Three times in each stepless bicycle hub, 300,000 a year, a sector gear rocks on a fixed pivot beside a plate that twists past it. From the face of a 1.5 mm stop plate that the pivot must also clamp, through an eye 4.1 mm wide and 4.5 mm long, the stack above is the twisting plate, 3.5 mm thick with a 6.3 mm wide slot, and the gear, 5.5 mm long with a 6.2 mm bore; below the stop plate is a sintered steel post, tapped M4 to 10 mm and drilled to 12 mm. The gear pushes sideways with up to 420 N, 6.5 mm above that face, everything runs in oil, and a turning ring passes 11.5 mm above it.

One shouldered screw can be both pivot and clamp. At this number it is cold headed from 23MnB4 with its socket, thread rolled, and hardened to 36 HRC.

The 6 mm body is 9.4 mm long over a stack of 9.0 mm, so plate and gear keep 0.4 mm of float however hard the screw is tightened. The 9 mm head, 1.5 mm high, holds the gear on and stays 0.6 mm below the turning ring. Its 3 mm hexagon socket is 2.5 mm deep.

The side load gives 420 × 6.5 = 2.7 Nm at the shoulder. With 4 kN of preload the shoulder starts to lift only at about 4 × (6² + 4.1²)/(8 × 6) = 4.4 Nm, so the thread is spared the bending. The M4 thread is 9.5 mm long, of which 8 mm, two diameters, sits in the softer post.

Preload alone doesn't keep the screw from working loose. At a friction of about 0.1 in oil the clamped shoulder holds 4000 × 0.1 = 400 N sideways, less than the gear's 420 N, so a bare screw can creep and unscrew, and 0.6/0.7 = 0.86 of a turn brings the head against the turning ring. The thread therefore has a microencapsulated locking coat, which glues it into the post. The coat covers the upper 6 mm of the 8 mm in the post and leaves 2 mm bare at the tip, so that the screw starts easily. It stays below the thread's crests, to pass the 4.1 mm eye. The post's thread must be free of oil when the screw goes in, so the post's designer is asked to have it washed after tapping, and the coat gets a day to cure before the hub is loaded.

The model, in FreeCAD:

```python
"""Pivot pin. Screwed into a post. Its shoulder clamps the stop plate and leaves shift plate and sector gear their float."""

import math

import FreeCAD as App
import Part
from FreeCAD import Vector

POST_TOP = 13.5
STOP_T = 1.5
FLOAT = 0.1
STOP_TOP = POST_TOP + STOP_T
GEARS_AT = 20.7
SECTOR_T = 3.5
PIVOT_D, PIVOT_M, PIVOT_THREAD_L, PIVOT_HEAD_D, PIVOT_HEAD_H, PIVOT_KEY, PIVOT_SOCKET = 6, 4, 9.5, 9, 1.5, 3, 2.5
PIVOT_L = GEARS_AT + SECTOR_T + 2 * FLOAT - STOP_TOP

PIVOT_TOP = PIVOT_L + PIVOT_HEAD_H
PIVOT_BODY = [(PIVOT_D / 2, 0), (PIVOT_D / 2, PIVOT_L), (PIVOT_HEAD_D / 2, PIVOT_L), (PIVOT_HEAD_D / 2, PIVOT_TOP - 0.4),
              (PIVOT_HEAD_D / 2 - 0.4, PIVOT_TOP), (0, PIVOT_TOP)]

socket_r = PIVOT_KEY / math.cos(math.pi / 6) / 2
corners = [Vector(socket_r * math.cos(i * math.pi / 3), socket_r * math.sin(i * math.pi / 3), PIVOT_TOP) for i in range(6)]
socket = Part.Face(Part.makePolygon(corners + corners[:1])).extrude(Vector(0, 0, -PIVOT_SOCKET))

# The thread gets a microencapsulated locking coat, from 1.5 to 7.5 below the shoulder and no higher than its crests
profile = [(0, -PIVOT_THREAD_L), (PIVOT_M / 2, -PIVOT_THREAD_L), (PIVOT_M / 2, 0), *PIVOT_BODY]
points = [Vector(r, 0, z) for r, z in profile]
pin = (
    Part.Face(Part.makePolygon(points + points[:1]))
    .revolve(Vector(0, 0, 0), Vector(0, 0, 1), 360)
    .cut(socket)
)

result = pin
Part.show(result)
```
